This yoke ties the elbow hinges of a child's forearm prosthesis to the upper-arm cuff. Datum: middle of the elbow axis, X forward, Y outward, Z up the arm.

At Y ±37.1 it carries a bearing bush, Ø10.08 × 2.9 with a Ø23 inner flange, which is cut flat 7.4 mm from the axis to clear the stop. Outboard a removable cap, Ø21.5 with a plug Ø14.7 × 1.8, sits at Y ±42.8. Inboard lies the forearm's ear (Y 31.5 to 36.5), whose slot, 8 to 16 mm from the axis, needs a stop between 85° and 128° from forward toward up. On the outer side a Ø18.2 cord spool turns about Y at Z 82, held by a renewable lock plate, 21.6 square × 1.5. It is pushed in 1.8 mm against a Ø9.7 spring to turn, and a Ø5.4 collar, screwed on from inside the arm, keeps it on its post. Its 1.2 mm cord runs down and wraps the outer pivot at 10.5 mm radius, Y 38.

The cuff, 70 mm across about X −2.5, enters from behind and takes M3 screws, through Ø8 eyelets, −50° and 35° (Z 88) and 98° (Z 63) from forward toward outward. From 60° to 112°, above Z 69, it is cut back to 30.5 mm from its centre, to make room for the dial. Elbow torque reaches 3 N m. Sized per child, 200 yearly.

Every child gets a different yoke, so it is printed in PA12, and the cord's path costs nothing extra. Two struts rise from Ø25 bosses to a band between Z 68.5 and 96, which ends at X −17 so that the cuff can enter from behind.

At 3 N m the cord pulls with 3000 / 10.5 = 286 N. It lies in a groove down the outer strut, held by two printed eyes, and runs round a drum formed in the boss. A lug on each side, 8.4 to 13 mm from the axis, fills the 43° given for the stop.

The bush seats are printed 0.3 mm a side small and reamed in one jig, because both must lie on one axis. Behind the dial a thicker pad holds the spool's chamber and a slot, open at the top, for the lock plate. The cuff's screws get flats with blind seats for heat-set inserts. Shallow pockets inside the band save weight.

CAD program (CadQuery, mm):

```python
"""Arch, with its bush seats as reamed; make_arch(0.3) gives it as printed."""

import math
import cadquery as cq

BAND_X, BAND_INSIDE, BAND_LOW, BAND_TOP = -2.5, 35, 68.5, 96
ARCH_OUTSIDE = [(-15, -44, 44, -42, 42, 4), (11, -44, 44, -42, 42, 4), (19, -41.9, 41.9, -41, 41, 3.2), (40, -41.2, 41.2, -41, 39.5, 2.5),
                (68, -40, 40, -42, 37, 2), (98, -39, 39, -41.5, 36.3, 2)]
ARCH_INSIDE = [(-17, -37, 37, -38, 38, 4), (22, -37, 37, -38, 37, 3.2), (42, -36.4, 36.4, -37.5, 35, 2.5), (62, -35, 35, -37.5, 32.5, 2),
               (100, -35, 35, -37.5, 32.5, 2)]
STRUT_FRONT = {1: [(10.9, 20), (11.4, 38), (14.2, 52.5), (19, 61.3), (26, 66.6)],
               -1: [(6.5, 20), (0, 38), (0.3, 52), (8, 63), (22, 67.5)]}  # the inner strut bows back
STRUT_BACK = {1: [(-11.9, 19), (-10.8, 34), (-9.6, 48), (-11.3, 59), (-15.2, 68)],
              -1: [(-13, 19), (-15.2, 34), (-16.2, 48), (-16.6, 59), (-16.9, 68)]}
BAND_END, ARCH_EDGE = -17, 1.2
BAND_CREST, BAND_DROP = 4, 3.2  # from here the top edge falls toward the band's ends
BOSS_D = 25
BOSS_IN = 37.1
CAP_D = 21.5
CAP_SEAT = 42.8
CAP_PLUG_D = 15
PRY_D, PRY_Y = 1.2, 40.9  # a needle through this hole wedges the cap's plug up
EAR_IN = 31.5
STRUT_BORE_D = 10
BUSH = 2.9
STOP_R, STOP_WIDTH, STOP_FIRST, STOP_SWEEP = 8.4, 4.6, 85, 43  # a lug of each strut swings between two shoulders of its ear
DRUM_R, DRUM_Y, DRUM_GROOVE = 10.5, 38, 1.8  # the cord's centre line round the outer boss: 0.183 a degree, and 143 N for 1.5 N m
DRUM_MOUTH = 185  # the rim round that groove ends at this angle, clear of the cord's way to the straight forearm
KEEPERS = (0.33, 0.56)  # where two eyes hold the cord in the strut's groove, as parts of its way up
DIAL_Z, DIAL_BOSS_D, DIAL_BOSS_TOP, DIAL_BLEND = 82, 24, 42.8, 1.2
DIAL_BOSS_IN, DIAL_FLOOR, DIAL_PUSH, DIAL_PLAY, DIAL_WALL = 30.7, 32.1, 1.8, 0.25, 1.6
LOCK_T = 1.5
LOCK_WIDTH = 21.6
LOCK_PLAY = 0.2
SPOOL_D = 18.2
SPOOL_BARREL_D = 12.8
SPOOL_WEB = 41
DIAL_POST_D, DIAL_POST_ROOF = 7.9, 1.2  # the hollow post inside the spool
COLLAR_D = 5.4
COLLAR = 0.9
COLLAR_STEM_D = 3.8
DRIVER_D = 5  # holes across the arm from the dial's and the cuff's screws let a straight driver in
STRAP_SCREWS, PATCH_SCREWS = [(310, 88), (35, 88)], [(98, 63)]
EYELET_FLANGE_D = 8
CUFF_SEAT_R = 34.7
CUFF_SEAT = 3.3
BAND_POCKETS = [(34, 2.9, 72.5, 91, first, sweep) for first, sweep in ((-78, 18), (-40, 65), (45, 13))]  # lighten the band behind the cuff
MAIN_CORD = 1.2
LEAD = 0.3  # chamfer at the mouth of a seat
PLAY = 0.3  # room at a printed face, more than its tolerance of 0.25


def polar(radius, angle):
    return radius * math.cos(math.radians(angle)), radius * math.sin(math.radians(angle))


def even(rows, count):
    """Rows at even steps, on curves that pass through the given ones and never overshoot them."""
    steps = [math.hypot(b[0] - a[0], max(abs(v - u) for u, v in zip(a[1:5], b[1:5]))) for a, b in zip(rows, rows[1:])]
    rates = [[(v - u) / h for u, v in zip(a, b)] for a, b, h in zip(rows, rows[1:], steps)]
    slopes = [rates[0], *([2 * p * q / (p + q) if p * q > 0 else 0 for p, q in zip(a, b)] for a, b in zip(rates, rates[1:])), rates[-1]]
    out = []
    for i in range(count):
        s, k = i * sum(steps) / (count - 1), 0
        while k < len(steps) - 1 and s > steps[k]:
            s, k = s - steps[k], k + 1
        t, h = s / steps[k], steps[k]
        out.append([(1 + 2 * t) * (1 - t) ** 2 * a + t * (1 - t) ** 2 * h * p + t * t * (3 - 2 * t) * b + t * t * (t - 1) * h * q
                    for a, b, p, q in zip(rows[k], rows[k + 1], slopes[k], slopes[k + 1])])
    return out


def on_section(row, turn):
    """The point of a row's section at turn degrees from its back, toward -Y."""
    z, y0, y1, x0, x1, n = row
    up, side = polar(1, 180 - turn)
    r = (abs(side) ** n + abs(up) ** n) ** (-1 / n)
    return cq.Vector((x0 + x1) / 2 + (x1 - x0) / 2 * r * up, -(y0 + y1) / 2 - (y1 - y0) / 2 * r * side, z)


def body(rows, sections, points=32):
    """A smooth solid along Z through the rows."""
    loops = [[on_section(row, 360 * k / points) for k in range(points)] for row in even(rows, sections)]
    wires = [cq.Wire.assembleEdges([cq.Edge.makeSpline(loop, periodic=True, parameters=list(range(points + 1)))]) for loop in loops]
    return cq.Workplane(obj=cq.Solid.makeLoft(wires))


def rod(start, end, d):
    """A cylinder from one point to another."""
    along = end - start
    return cq.Workplane(cq.Plane(start, normal=along)).circle(d / 2).extrude(along.Length)


def block(low, high, frame):
    """A box between two corners."""
    size = [b - a for a, b in zip(low, high)]
    return cq.Workplane(frame).workplane(offset=low[2]).moveTo(low[0], low[1]).box(*size, centered=False)


def turned(profile, frame, first=0, sweep=360):
    """A solid of revolution about the frame's Z, from (radius, z) corners."""
    x_dir = frame.toWorldCoords(polar(1, first)) - frame.origin
    plane = cq.Plane(frame.origin, x_dir, x_dir.cross(frame.zDir))
    return cq.Workplane(plane).polyline(profile).close().revolve(sweep, (0, 0, 0), (0, 1, 0))


def seat(mouth, end, d):
    """A bore with a lead-in at its mouth."""
    r, along = d / 2, end - mouth
    profile = [(0, -LEAD), (r + 2 * LEAD, -LEAD), (r, LEAD), (r, along.Length), (0, along.Length)]
    return turned(profile, cq.Plane(mouth, normal=along))


def wrap(radius, thickness, low, top, first, sweep, frame):
    """A strip rolled about the frame's Z."""
    profile = [(radius, low), (radius + thickness, low), (radius + thickness, top), (radius, top)]
    return turned(profile, frame, first, sweep)


HINGE = {side: cq.Plane((0, 0, 0), (1, 0, 0), (0, side, 0)) for side in (1, -1)}
DIAL = cq.Plane((0, 0, DIAL_Z), (1, 0, 0), (0, 1, 0))
BAND = cq.Plane((BAND_X, 0, 0), (1, 0, 0), (0, 0, 1))
SPOOL_R = (SPOOL_BARREL_D + MAIN_CORD) / 2
SPOOL_BACK = DIAL_FLOOR + DIAL_PUSH
SPOOL_GAP_IN = SPOOL_BACK + LOCK_T
SPOOL_Y = SPOOL_GAP_IN + MAIN_CORD / 2
CORD_LEAN = math.degrees(math.asin((SPOOL_R + DRUM_R) / DIAL_Z))
DIAL_POST_TOP = SPOOL_WEB - DIAL_PUSH - PLAY
COLLAR_BACK = DIAL_POST_TOP - DIAL_POST_ROOF - COLLAR
CUFF_SCREWS = STRAP_SCREWS + PATCH_SCREWS


def on_drum(angle):
    x, z = polar(DRUM_R, angle)
    return cq.Vector(x, DRUM_Y, z)


def on_spool(angle):
    x, z = polar(SPOOL_R, angle)
    return cq.Vector(x, SPOOL_Y, DIAL_Z + z)


def on_dial(y):
    """A point on the dial's axis."""
    return cq.Vector(0, y, DIAL_Z)


def hinge_sector(side, radius, width, inner, outer, first, sweep):
    """A sector about the elbow's axis on one side, with its angles from +X toward +Z."""
    return wrap(radius, width, inner, outer, first if side < 0 else -first - sweep, sweep, HINGE[side])


def arch_outline(side):
    """One strut with its half of the band, seen along the elbow's axis."""
    r, corner = BOSS_D / 2, (BAND_END, BAND_TOP - BAND_DROP)
    return (
        cq.Workplane("XZ")
        .moveTo(*polar(r, 170))
        .threePointArc(polar(r, 270), polar(r, 10))
        .spline([*STRUT_FRONT[side], (34, BAND_LOW)], tangents=[polar(1, 100), (1, 0)], includeCurrent=True)
        .lineTo(45, BAND_LOW)
        .lineTo(45, BAND_TOP)
        .lineTo(BAND_CREST, BAND_TOP)
        .tangentArcPoint(corner, relative=False)
        .lineTo(BAND_END, 78)
        .moveTo(*polar(r, 170))
        .spline([*STRUT_BACK[side], (BAND_END, 78)], tangents=[polar(1, 80), (0, 1)], includeCurrent=True)
        .wire()
        .extrude(-50 * side)
        .edges(cq.selectors.NearestToPointSelector((corner[0], 25 * side, corner[1])))
        .fillet(3)
    )


def on_band(radius, angle, z):
    """A point at an angle from the front of the band, about its centre."""
    x, y = polar(radius, angle)
    return cq.Vector(BAND_X + x, y, z)


def make_arch(stock=0):
    arch = body(ARCH_OUTSIDE, 22).cut(body(ARCH_INSIDE, 14))
    arch = arch.intersect(arch_outline(1).union(arch_outline(-1)))
    skin = arch.faces().sort(lambda face: face.Area())[-1]
    arch = skin.edges().fillet(ARCH_EDGE)

    for side, hinge in HINGE.items():
        arch = arch.cut(block((-20, -23, 30), (20, 23, BOSS_IN), hinge))
        arch = arch.cut(turned([(0, 36), (STRUT_BORE_D / 2 + 1.4, 36), (STRUT_BORE_D / 2 - stock, BOSS_IN + LEAD + stock),
                                (STRUT_BORE_D / 2 - stock, BOSS_IN + BUSH), (CAP_PLUG_D / 2, BOSS_IN + BUSH), (CAP_PLUG_D / 2, CAP_SEAT),
                                (CAP_D / 2 + 0.25, CAP_SEAT), (CAP_D / 2 + 0.25, 46), (0, 46)], hinge))
        arch = arch.union(hinge_sector(side, STOP_R, STOP_WIDTH, EAR_IN + PLAY, BOSS_IN + 1, STOP_FIRST, STOP_SWEEP))
        arch = arch.cut(rod(cq.Vector(BOSS_D / 2 + 1, side * PRY_Y, 0), cq.Vector(CAP_PLUG_D / 2 - 1, side * PRY_Y, 0), PRY_D))

    for sizes in BAND_POCKETS:
        arch = arch.cut(wrap(*sizes, BAND))
    for angle, z in CUFF_SCREWS:  # flats for the eyelets, with blind seats for M3 heat-set inserts
        flat, middle, floor = (on_band(CUFF_SEAT_R + depth, angle, z) for depth in (0, CUFF_SEAT / 2, CUFF_SEAT))
        arch = arch.union(rod(flat, middle, EYELET_FLANGE_D + 1)).cut(seat(flat, floor, 4))
    for angle, z in PATCH_SCREWS:  # where a driver for these screws of the cuff comes in
        arch = arch.cut(rod(on_band(BAND_INSIDE - 2, angle + 180, z), on_band(BAND_INSIDE + 8, angle + 180, z), DRIVER_D))
    arch = arch.cut(rod(on_dial(-30), on_dial(-45), DRIVER_D))

    # Dial boss, blended into the band
    r = DIAL_BOSS_D / 2
    boss = (
        cq.Workplane("XY", origin=(0, 0, DIAL_Z))
        .moveTo(0, DIAL_BOSS_TOP)
        .lineTo(0, 35.8)
        .lineTo(r, 35.8)
        .lineTo(r - 0.2, DIAL_BOSS_TOP - 1.2)
        .tangentArcPoint((r - 1.4, DIAL_BOSS_TOP), relative=False)
        .close()
        .revolve(360, (0, 0, 0), (0, 1, 0))
    )
    foot = cq.selectors.BoxSelector((-r - 1, 36, DIAL_Z - r - 1), (r + 1, 41, DIAL_Z + r + 1), boundingbox=True)
    arch = arch.union(boss).edges(foot).fillet(DIAL_BLEND)

    # Behind it a pad holds the spool's chamber, the lock's slot, which is open at the top, and the spool's post
    chamber, slot = SPOOL_D / 2 + DIAL_PLAY, LOCK_WIDTH / 2 + LOCK_PLAY
    pad = (
        cq.Workplane(DIAL)
        .workplane(offset=DIAL_BOSS_IN)
        .rect(2 * (slot + DIAL_WALL), 2 * (slot + DIAL_WALL))
        .extrude(BAND_INSIDE + 0.4 - DIAL_BOSS_IN)
        .edges("|Y")
        .fillet(3)
    )
    arch = arch.union(pad)
    arch = arch.cut(turned([(0, DIAL_FLOOR), (chamber, DIAL_FLOOR), (chamber, DIAL_BOSS_TOP - LEAD), (chamber + 2 * LEAD, DIAL_BOSS_TOP + LEAD),
                            (0, DIAL_BOSS_TOP + LEAD)], DIAL))
    arch = arch.cut(block((-slot, -20, SPOOL_BACK), (slot, LOCK_WIDTH / 2, SPOOL_GAP_IN + PLAY), DIAL))
    post = DIAL_POST_D / 2
    arch = arch.union(turned([(0, DIAL_FLOOR), (post, DIAL_FLOOR), (post, DIAL_POST_TOP - LEAD), (post - LEAD, DIAL_POST_TOP),
                              (0, DIAL_POST_TOP)], DIAL))
    arch = arch.cut(seat(on_dial(DIAL_BOSS_IN), on_dial(COLLAR_BACK + COLLAR), COLLAR_D + 2 * DIAL_PLAY))
    arch = arch.cut(rod(on_dial(COLLAR_BACK), on_dial(SPOOL_WEB), COLLAR_STEM_D + 2 * PLAY))

    # The cord runs down a groove in the outer strut and round a drum in its boss
    first, drum = 180 - CORD_LEAN, DRUM_R - MAIN_CORD / 2
    arch = arch.cut(
        cq.Workplane("XZ", origin=(0, 30, 0))
        .moveTo(*polar(drum, first))
        .lineTo(*polar(DRUM_R + 1, first))
        .threePointArc(polar(DRUM_R + 1, (first + DRUM_MOUTH) / 2), polar(DRUM_R + 1, DRUM_MOUTH))
        .lineTo(*polar(14, DRUM_MOUTH))
        .threePointArc(polar(14, (DRUM_MOUTH + 340) / 2), polar(14, 340))
        .lineTo(*polar(drum, 340))
        .threePointArc(polar(drum, (first + 340) / 2), polar(drum, first))
        .close()
        .extrude(-(BOSS_IN + DRUM_GROOVE - 30))
    )
    low, high = on_drum(180 - CORD_LEAN), on_spool(-CORD_LEAN)
    run = high - low
    groove = cq.Plane(low, run, run.cross(cq.Vector(0, 1, 0)))
    arch = arch.cut(block((-1, -8, -0.9), (run.Length - 13, 0.95, 0.9), groove))
    arch = arch.cut(block((run.Length - 14, -MAIN_CORD / 2 - DIAL_PUSH, -0.9), (run.Length - 3, 1.2, 0.9), groove))  # through the wall of the dial's boss
    for part in KEEPERS:
        arch = arch.union(rod(low + run * (part - 0.02), low + run * (part + 0.02), 4.6))
        arch = arch.cut(rod(low + run * (part - 0.03), low + run * (part + 0.03), 2.2))
    return arch


result = make_arch()
```
